- A level cross-member that carries the open end of a turning drum screen in a crate washer.
- It spans 990 mm between the facing sides of two upright legs of 50 mm square tube. Its axis lies 570 mm above the floor, on the legs' centre lines.
- Two roller blocks, each 30 mm wide, sit on its vertical front face, 128.7 mm either side of the middle. They reach from 540 to 586 mm above the floor.
- The rollers' middles lie 44 mm in front of that face. Each presses down with 100 N: together they carry half of 40 kg, the drum with water and wet feathers.
- A water chute passes overhead. Over the bearer, its underside lies at least 613 mm above the floor.
- Dirty water and dilute peracetic acid drip on it. Legs and blocks are 304 stainless.
- One a machine, 40 machines a year.

Two rollers hang in front of this member, so it is twisted as well as bent. A closed tube resists both, and I take 50 × 50 × 2 mm in 304, sawn square to 990 mm and welded between the legs.

Bending is slight: 100 N × 366 mm / 5,660 mm³ = 6.5 MPa, even if the ends were free to turn. The twist is 200 N × 69 mm = 14 N m.

The joints decide the size. The tube is as wide as the legs it meets. With 4 mm corner radii its front face is flat over 42 mm, from 549 to 591 mm above the floor, and each roller block bears on 37 mm of that. The top at 595 mm stays 18 mm below the chute.

It has no holes, so no water gets in once both ends are welded shut against the legs.

The part in build123d (millimetres):

```python
"""Drum bearer, drawn on end: its axis is z, from one leg's face at z = 0 to the other's at z = 990. In the machine it lies level."""

from build123d import *

TUBE = 50  # legs and rails, square
TUBE_WALL, TUBE_R = 2, 4
HALF = 495  # half the distance between the legs' facing sides
length = 2 * HALF
wide = TUBE
high = TUBE
mitre = 0

with BuildPart() as tube:
    with BuildSketch():
        RectangleRounded(wide, high, TUBE_R)
        RectangleRounded(wide - 2 * TUBE_WALL, high - 2 * TUBE_WALL, TUBE_R - TUBE_WALL, mode=Mode.SUBTRACT)
    extrude(amount=length + high * bool(mitre))
    if mitre:
        split(bisect_by=Plane(Location((0, 0, length), (-mitre, 0, 0))), keep=Keep.BOTTOM)

result = tube.part
```
